- Locks a sliding work block onto the round head, 92 mm across, of a grinding fixture.
- Datum: the M8 lock screw's axis and the seat on which the block's flat back lies. Depths run into the head.
- Head: a slot open at both ends, 32 mm wide to 7 mm depth, then 40 mm wide to 13 mm. A groove in its floor, 8.6 mm wide and down to 18 mm depth, takes the screw's tip.
- Block: covers the seat from 13.5 mm below the screw upwards. The screw passes through it and reaches 17 mm depth.
- At the lowest setting the screw is 39.5 mm below the head's centre, close to the rim. The block must still be pressed on well inside its seat, at least 10 mm above the screw.
- Screw force: 6 kN. Grinding force on the block: 100 N.
- Coolant and fine grit get in.
- 1,000 a year.

A plain T-nut would press the block on at the screw, near the rim. This one works as a strap. A heel 3 mm long at its foot stands on the block's back, 11 mm below the screw, and two wings pull on the back of the slot's lips, 12 mm above it. The lips carry 11/23 of 6 kN, or 2.9 kN, and the block is pressed on at their height.

The heel is 7 mm high, like the lips. The rest of the tongue stands 0.5 mm back, so only the heel touches. The wings are 39 mm across and 5.5 mm thick, and overlap each lip by 3.5 mm.

Bending is greatest at the screw hole: 3.13 kN × 11 mm on 23.6 × 12 mm gives 61 MPa. Quenched and tempered 42CrMo4 bar carries that easily, so the nut is simply milled and blackened. The wing roots have 3 mm radii, and the thread is 12 mm long.

CAD program (FreeCAD, mm):

```python
"""T-nut. The origin is on the lock screw's axis at 7 mm depth, where the wings meet the lips; y points up, z into the head."""

import math

import FreeCAD as App
import Part
from FreeCAD import Vector

LIP_T = 7
LOCK_M = 8
T_NUT_W, T_NUT_T, TONGUE_W, WING_L, WING_R, HEEL_L, HEEL_H = 39, 5.5, 31.6, 9, 3, 3, 0.5
T_NUT_TOP, T_NUT_FOOT = 16.5, -12.5  # from the screw


def t_nut_outline():
    x, w = TONGUE_W / 2, T_NUT_W / 2
    y = T_NUT_TOP - WING_L
    d = WING_R * (1 - math.sqrt(0.5))

    tongue = Part.makePolygon([
        Vector(x, y - WING_R, 0),
        Vector(x, T_NUT_FOOT, 0),
        Vector(-x, T_NUT_FOOT, 0),
        Vector(-x, y - WING_R, 0),
    ])
    left = Part.Arc(
        Vector(-x, y - WING_R, 0), Vector(-x - d, y - d, 0), Vector(-x - WING_R, y, 0)
    ).toShape()
    wings = Part.makePolygon([
        Vector(-x - WING_R, y, 0),
        Vector(-w, y, 0),
        Vector(-w, T_NUT_TOP, 0),
        Vector(w, T_NUT_TOP, 0),
        Vector(w, y, 0),
        Vector(x + WING_R, y, 0),
    ])
    right = Part.Arc(
        Vector(x + WING_R, y, 0), Vector(x + d, y - d, 0), Vector(x, y - WING_R, 0)
    ).toShape()
    return Part.Face(Part.Wire(tongue.Edges + [left] + wings.Edges + [right]))


nut = t_nut_outline().extrude(Vector(0, 0, T_NUT_T))
tongue = Part.makeBox(
    TONGUE_W, T_NUT_TOP - T_NUT_FOOT, LIP_T - HEEL_H,
    Vector(-TONGUE_W / 2, T_NUT_FOOT, HEEL_H - LIP_T),
)
heel = Part.makeBox(TONGUE_W, HEEL_L, LIP_T, Vector(-TONGUE_W / 2, T_NUT_FOOT, -LIP_T))
nut = nut.multiFuse([tongue, heel]).removeSplitter()
nut = nut.cut(Part.makeCylinder(LOCK_M / 2, LIP_T + T_NUT_T + 2, Vector(0, 0, -LIP_T - 1)))

result = nut
Part.show(result)
```
